Under the hatch of an outdoor robot, one piece must centre the hatch in the lid's opening and press the battery down. Positions are from the hatch's centre, depths from its underside.

- Hatch: 2 mm aluminium; screws may pass through it anywhere that is free.
- Opening: 196 × 88 mm, corner radius 6 mm. The lid lies from 3.5 to 5.5 mm deep.
- Battery top: 15.75 mm deep. Two foam pads, 48 × 44 mm, at x = ±40, go between; they should be squeezed to 3.75 mm.
- The battery's lifting strap, 20 mm wide, stands up in the middle almost to the hatch. It is up to 53 mm long (y) where it passes the pads' upper face.
- Two bumpers on the hatch at (87, ±18.5) need M5 threads below.
- Load: the battery's 14 N if the robot overturns, plus the pads' push.
- 40 per year, opened daily.

Thickness comes first: 15.75 − 3.75 = 12 mm. That also takes the piece well through the lid, so it guides the hatch before the hatch seats.

ABS suits this. It insulates above a battery, slides on the lid's edge without scraping it, and at 12 mm takes M5 threads directly. It is cut from sheet, then drilled and tapped in a jig.

The outline is 195 × 87 mm, half a millimetre clear on each side. A 26 × 56 mm window lets the strap stand up. Four threads at (0, ±36) and (±92, 0) hold the piece to the hatch near the middle of each side, and two more take the bumper screws. Four slots, 60 × 13 mm, lighten it. They begin 25.5 mm from the centre line, outside the pads' 22 mm, so the pads keep their full bearing area.

The model, in build123d:

```python
"""Battery keeper: its lower face, on the pads, is z = 0, and the hatch's underside lies on z = 12."""

from build123d import *

BOTH = (-1, 1)
BEND_R = 2
HATCH_SCREW_DY = 36
HATCH_END_X = 92
BUMPER_AT = (87, 18.5)
OPENING, OPENING_R = (196, 88), 6
KEEPER_T, KEEPER_PLAY, KEEPER_WINDOW = 12, 1, (26, 56)  # the strap stands in the window
KEEPER_LIGHTS, KEEPER_LIGHT = (48, 32), (60, 13)  # place and size
KEEPER_SCREWS = [p for k in BOTH for p in ((0, k * HATCH_SCREW_DY), (k * HATCH_END_X, 0))]
BUMPERS = [(BUMPER_AT[0], k * BUMPER_AT[1]) for k in BOTH]

with BuildPart() as keeper:
    with BuildSketch():
        RectangleRounded(*(v - KEEPER_PLAY for v in OPENING), OPENING_R)
        RectangleRounded(*KEEPER_WINDOW, BEND_R, mode=Mode.SUBTRACT)
        with GridLocations(*(2 * v for v in KEEPER_LIGHTS), 2, 2):
            SlotOverall(*KEEPER_LIGHT, mode=Mode.SUBTRACT)
        with Locations(*KEEPER_SCREWS, *BUMPERS):
            Circle(5 / 2, mode=Mode.SUBTRACT)
    extrude(amount=KEEPER_T)

result = keeper.part
```
